On a twin-wheel axle the differential sits right of the middle, but its drive comes from a planetary carrier on the left. Measured from the middle: the differential's centre is at 31.5 mm right, with side gears whose backs lie 11.5 mm either side of it and whose 17 mm hubs reach 15.5 mm, and two spider gears on a 6 mm cross pin, their backs 24 mm from the axis. The carrier's splined bore, 34 teeth of module 0.5 at 25°, spans 39.6 to 55.5 mm left. On the way lie two gears bored 17.2 mm, and a hub on two bearings of 17 mm bore between 9 mm left and 13 mm right; the hub itself ends 16.5 mm right. A half shaft of 11.9 mm passes through the middle. The housing is bored 65 mm, and its end cap, from 40 mm right, 63 mm. Peak torque is 93 N m. We need 600 a year.

The cup for the gears and the long hollow quill are one piece of tempered 42CrMo4, turned from bar. A joint between them would have to carry 93 N m inside 17 mm.

The quill is 16.9 mm outside and 12.2 mm inside, so it clears the gears round it and lets the half shaft through. Its weakest section is the 15.7 mm neck where the hob runs out: 93 N m over 483 mm³ gives 193 MPa in shear, well within this steel. The spline is hobbed on the last 10.5 mm, and a 17 mm seat carries the hub's bearings.

The cup is 58.5 mm outside and bored 46.5 mm. Flat pockets are milled for the spiders' washers, which leaves 4.6 mm of wall at the cross pin. The pin is 57.5 mm long with 0.5 mm chamfers, so it bears on 3.65 mm of that wall. There it presses with 93 / 2 / 0.0264 = 1,760 N, or 80 MPa. Four M3 threads in the open end take a cover, whose skirt fits over the cup and keeps the pin in.

The part in FreeCAD (millimetres):

```python
"""Differential case. Z runs along the axle, from its middle toward the right."""

import math
import FreeCAD as App
import Part
from FreeCAD import Vector


def polar(radius, angle):
    return radius * math.cos(math.radians(angle)), radius * math.sin(math.radians(angle))


def circle_of(diameter, count, start=0):
    return [polar(diameter / 2, start + 360 * k / count) for k in range(count)]


FIT = 0.04  # play of a pilot
SNUG = 0.005
SHIM_T = 0.5
FOIL = 0.46  # thickness of the thrust rings beside the planets
EDGE, CONE = 0.5, 1  # chamfer of turned edges, and length of a lead-in
PITCH = {3: 0.5, 4: 0.7, 5: 0.8, 6: 1, 8: 1.25, 10: 1.5}
SPLINE_MODULE, SPLINE_ANGLE, LARGE_SPLINE = 0.5, 25, 34
SPLINE_TIP, SPLINE_NECK = (SPLINE_MODULE * LARGE_SPLINE - less for less in (0.1, 1.3))
RING_FROM = 15
CASE_BEARING = (25, 37, 7)
CASE_STOP = 56
COVER_SEAT = CASE_STOP - SHIM_T - CASE_BEARING[2]
CASE_END = COVER_SEAT + CASE_BEARING[2]
BACKLASH = 0.05
NEEDLE = (6, 10, 8)
PLANET_GAP = 0.34
CARRIER_T = 6
PLANETS_1 = RING_FROM + FOIL + PLANET_GAP
CARRIER_1 = PLANETS_1 + NEEDLE[2] + SHIM_T
PLANETS_2 = CARRIER_1 + CARRIER_T + FOIL + PLANET_GAP
CARRIER_2 = PLANETS_2 + NEEDLE[2] + SHIM_T
HUB_BEARING, HUB_SEATS, HUB_END = (17, 26, 5), (-9, 8), 16.5  # 6803
HUB_SHOULDER = HUB_SEATS[1] + HUB_BEARING[2]
DIFF_AT = 31.5
DIFF_D = 58.5
DIFF_BORE = 46.5
CROSS_PIN = (6, 57.5)
SIDE_BACK = 11.5
SPIDER_BACK = 24
SIDE_HUB, SIDE_HUB_END, DIFF_PLAY = 17, 15.5, 0.1  # the side gears' hubs run in the case and hold their shims
DIFF_FLOOR, DIFF_SPLIT = (DIFF_AT + way * (SIDE_BACK + SHIM_T + DIFF_PLAY) for way in (-1, 1))
SPIDER_POCKET = (2 * (SPIDER_BACK + SHIM_T + DIFF_PLAY), 23, 4.2)  # flat seats for the spiders' washers
DIFF_HOLES, DIFF_THREAD = circle_of((DIFF_D + DIFF_BORE) / 2, 4, 45), 8
QUILL_D, QUILL_NECK, QUILL_BORE, QUILL_SPLINE = SPLINE_TIP, SPLINE_NECK, 12.2, 45
SIDE_SEAT = DIFF_AT - SIDE_HUB_END - 0.5
DIFFERENTIAL_CASE = dict(outside=[(QUILL_D, -CASE_END, -QUILL_SPLINE), (QUILL_NECK, CONE - QUILL_SPLINE, -CARRIER_2 - (QUILL_D - QUILL_NECK) / 2),  # the carrier seats on this cone
                                  (QUILL_D, -CARRIER_2, HUB_SEATS[0] - CONE), (HUB_BEARING[0] + SNUG, HUB_SEATS[0] - CONE, HUB_SHOULDER), (19.5, HUB_SHOULDER, HUB_SHOULDER + 0.5),
                                  (23, HUB_SHOULDER + 0.5, HUB_END + 0.5), (DIFF_D - FIT, HUB_END + 0.5, DIFF_SPLIT)],
                         inside=[(QUILL_BORE, -CASE_END, SIDE_SEAT), (SIDE_HUB, SIDE_SEAT, DIFF_FLOOR), (DIFF_BORE, DIFF_FLOOR, DIFF_SPLIT)], edge=0.3)
DOWN = Vector(0, 0, -1)


def skin(steps, edge, way):
    """Diameter and height along turned steps, their sharp edges chamfered; way is 1 outside and -1 in a bore. A cone joins steps that stand apart."""
    points = []
    for k, (d, low, high) in enumerate(steps):
        for z, along, beside in ((low, 1, steps[k - 1:k] if k else []), (high, -1, steps[k + 1:k + 2])):
            ledge = way * (d - beside[0][0]) / 2 if beside else math.inf
            c = min(edge, 0.4 * ledge, 0.4 * (high - low))
            if beside and z not in beside[0][1:]:
                corner = [(d, z)]
            elif 0 < ledge < 0.3:  # a seat is entered over a cone
                corner = [(beside[0][0], z), (d, z + along * CONE)]
            elif c > 0 and high - low > EDGE:
                corner = [(d - 2 * way * c, z), (d, z + along * c)]
            else:
                corner = [(d, z)]
            points += [p for p in corner[::along] if p not in points[-1:]]
    return points


def half_section(points):
    """A face to revolve about Z, from diameters and heights."""
    corners = [Vector(d / 2, 0, z) for d, z in points]
    return Part.Face(Part.makePolygon(corners + corners[:1]))


def turned(outside, inside, edge):
    section = half_section(skin(outside, edge, 1) + skin(inside, edge, -1)[::-1])
    return section.revolve(Vector(0, 0, 0), Vector(0, 0, 1), 360)


def hole(d, depth, start, way=DOWN):
    return Part.makeCylinder(d / 2, depth, start, way)


def tapped_hole(d, depth, start):
    """A blind thread, with its core hole two pitches deeper."""
    return hole(d, depth, start).fuse(hole(d - PITCH[d], depth + 2 * PITCH[d], start))


def flank(module, teeth, backlash, angle, addendum=1, dedendum=1.25):
    """Radius and half angle of an involute tooth at its root, middle and tip; its flank is the arc through them."""
    alpha, pitch = math.radians(angle), module * teeth / 2
    half = (module * math.pi / 2 - backlash) / (2 * pitch) + math.tan(alpha) - alpha
    radii = [pitch + module * h for h in (-dedendum, min(0, addendum - 0.5), addendum)]
    rolls = [math.sqrt(max(r / pitch / math.cos(alpha), 1) ** 2 - 1) for r in radii]
    return [(r, math.degrees(half - t + math.atan(t))) for r, t in zip(radii, rolls)]


def toothed(side, teeth, z=0):
    """A wheel's outline from one flank; a tooth stands on +X."""
    step = 360 / teeth
    (root, wide), (tip, narrow) = side[0], side[-1]
    edges = []
    for at in (k * step for k in range(teeth)):
        for arc in ([(r, at - a) for r, a in side], [(tip, at + a) for a in (-narrow, 0, narrow)],
                    [(r, at + a) for r, a in side[::-1]], [(root, at + a) for a in (wide, step / 2, step - wide)]):
            edges.append(Part.Arc(*[Vector(*polar(r, a), z) for r, a in arc]).toShape())
    return Part.Face(Part.Wire(edges))


def tooth_gaps(module, teeth, backlash, low, high, angle):
    """What the hob takes off a blank."""
    rim = Part.makeCylinder(module * (teeth / 2 + 3), high - low, Vector(0, 0, low))
    wheel = toothed(flank(module, teeth, backlash, angle, addendum=1.1), teeth, low)
    return rim.cut(wheel.extrude(Vector(0, 0, high - low)))


def hob_spline(blank, teeth, low, high):
    """A gap lies on +X."""
    gaps = tooth_gaps(SPLINE_MODULE, teeth, BACKLASH, low, high, SPLINE_ANGLE)
    return blank.cut(gaps.rotated(Vector(0, 0, 0), Vector(0, 0, 1), 180 / teeth))


case = turned(**DIFFERENTIAL_CASE)
case = hob_spline(case, LARGE_SPLINE, -CASE_END, CONE - QUILL_SPLINE)

length, width, corner_r = SPIDER_POCKET
pocket = Part.makeBox(length, width, DIFF_SPLIT - DIFF_FLOOR, Vector(-length / 2, -width / 2, DIFF_FLOOR))
pocket = pocket.makeFillet(corner_r, [e for e in pocket.Edges if e.BoundBox.ZLength > 1])
case = case.cut(pocket)

case = case.cut(hole(CROSS_PIN[0], 2 * DIFF_D, Vector(DIFF_D, 0, DIFF_AT), Vector(-1, 0, 0)))
for x, y in DIFF_HOLES:
    case = case.cut(tapped_hole(3, DIFF_THREAD, Vector(x, y, DIFF_SPLIT)))

result = case.removeSplitter()
Part.show(result)
```
